On one side of a walking robot's knee, the shin needs a second support on a 25 x 37 x 7 ball bearing that sits on the thigh's drive. With the knee axis as datum, y backward and z up, the bearing's inner face and the shin's mounting face both lie 35 mm from the leg's middle; the shin offers M4 threads at (1, -56), (8, -65) and (15, -74), and hard 4 mm pins standing 4.5 mm proud at (15, -55) and (0.5, -75), while a plastic cap outside leaves room to 45 mm from the middle and is screwed on with M2.5 at (-4, -31) and (13, -29), 40 mm from the middle; from 30 mm off the axis the cap slopes inward, and from 39 mm below the axis the cap and then the shin's cover leave room only to 40 mm. Allow for 600 N on the bearing in any direction across its axis, a knee that folds to 145 degrees with the thigh coming close behind, and 300 pieces a year.

A flat arm with a bearing boss answers this, milled from aluminium 7075-T6. The bearing seat is cut from the same side as the mounting face, so the two stay square.

The arm is 5 mm thick; round the bearing it grows to 8.2 mm. That gives a 7 mm deep seat with a 1.2 mm lip behind it, and at least 3.5 mm of wall around.

The pins carry the load. Pushed across the shin, 600 N at 65 mm makes 39 N m; over pins 22.8 mm apart, with the direct share, the worse one, the upper, sees about 2.0 kN. On 4 x 4.5 mm that is 110 MPa, which the alloy bears. At (15, -55) the upper pin would see 1.8 kN, but the edge beside it would be too weak: the hole's middle would be 2.8 mm from the back edge, where one and a half diameters, 6 mm, is usual, so only 0.8 mm of metal would be left, and a forward push at the bearing loads that side. The shin's designer is therefore asked to move this pin 3.5 mm forward, to (11.5, -55). The cheek has its hole there, 6.2 mm from the edge, and fits only a shin with the pin moved. The lower pin, 5 mm from its nearest edge, is a little short of the usual too, but it sees only 1.5 kN; on two planes of 3 x 4.5 mm that is 54 MPa in shear, which the alloy bears. The pin holes have 0.02 mm of play, and the screws have flat seats, so tightening doesn't drag the cheek off its bearing.

The screw heads sink into 8.2 mm pockets over 2.8 mm of metal. The back edge is hollowed to a 12 mm radius for the folding thigh. Two tapped holes take the cap.

The model, in CadQuery:

```python
"""Knee cheek. Two dowels locate it and carry its load. Within their play it settles on the bearing; its screws have flat seats, and don't pull it aside."""

import math
import cadquery as cq

CLEAR = {2: 2.4, 2.5: 2.9, 3: 3.4, 4: 4.5, 5: 5.5}  # ISO 273 medium
LEAD = 0.4  # lead-in chamfers
SLIP = 0.02  # the pins' play in their holes
SEAT_N7 = 0.016

DRIVE_LENGTH = 66
JOURNAL = (25, 37, 7)  # the knee's support bearing, 6805
JOURNAL_RISE = 2


def touch(p, r, turn):
    """Where a tangent through p meets the disc of radius r round the origin."""
    a = math.atan2(p[1], p[0]) + turn * math.acos(r / math.hypot(p[0], p[1]))
    return r * math.cos(a), r * math.sin(a)


COVER_SCREW = 2.5  # into the links
IDLER_FACE = DRIVE_LENGTH / 2 + JOURNAL_RISE
IDLER_SCREWS, IDLER_DOWELS, IDLER_DOWEL = ((1, -56), (8, -65), (15, -74)), ((11.5, -55), (0.5, -75)), (4, 10)  # (y, z), the upper dowel well inside the hollow back edge; diameter, length
KNEE_CAP_SCREWS = ((-4, -31), (13, -29))
KNEE_PIT = (14, -42, 12)  # the cheeks' back edges are hollow, so that the knee folds: y, z, radius
IDLER_T, IDLER_ARM_T, IDLER_GRIP = JOURNAL[2] + 1.2, 5, 2.8  # at the bearing; of the arm; under its screws' heads

r = JOURNAL[1] / 2
disc_r = r + 4
tail = [(-10, -36), (-4, -80, 4), (21, -80, 5), (21, -65), KNEE_PIT]

inner = cq.Workplane("YZ", origin=(-IDLER_FACE, 0, 0))
outer = cq.Workplane("YZ", origin=(-IDLER_FACE - IDLER_ARM_T, 0, 0))

# the arm: a disc with a tail, whose flanks are tangents
start, end = touch(tail[0], disc_r, -1), touch(tail[-1], disc_r, 1)
part = (
    inner.polyline([start, *(p[:2] for p in tail), end])
    .threePointArc((0, disc_r), start)
    .close()
    .extrude(-IDLER_ARM_T)
)
for p in tail:
    if len(p) > 2:
        corner = (-IDLER_FACE - IDLER_ARM_T / 2, p[0], p[1])
        part = part.edges(cq.selectors.NearestToPointSelector(corner)).fillet(p[2])

# the bearing's housing
part = part.union(outer.circle(r + 3.5).extrude(IDLER_ARM_T - IDLER_T))
seat_d = JOURNAL[1] - SEAT_N7
part = part.cut(inner.circle(seat_d / 2).extrude(-JOURNAL[2]))
part = part.edges(cq.selectors.NearestToPointSelector((-IDLER_FACE, 0, 0))).chamfer((JOURNAL[1] + 2 * LEAD - seat_d) / 2)
part = part.cut(inner.circle(r - 2).extrude(-IDLER_T))

# screws with flat seats, dowels and the cap's threads
part = (
    part.cut(inner.pushPoints(IDLER_SCREWS).circle(CLEAR[4] / 2).extrude(-IDLER_ARM_T))
    .cut(outer.pushPoints(IDLER_SCREWS).circle(8.2 / 2).extrude(IDLER_ARM_T - IDLER_GRIP))
    .cut(inner.pushPoints(IDLER_DOWELS).circle((IDLER_DOWEL[0] + SLIP) / 2).extrude(-IDLER_ARM_T))
    .cut(outer.pushPoints(KNEE_CAP_SCREWS).circle(COVER_SCREW / 2).extrude(IDLER_ARM_T))
)

result = part
```
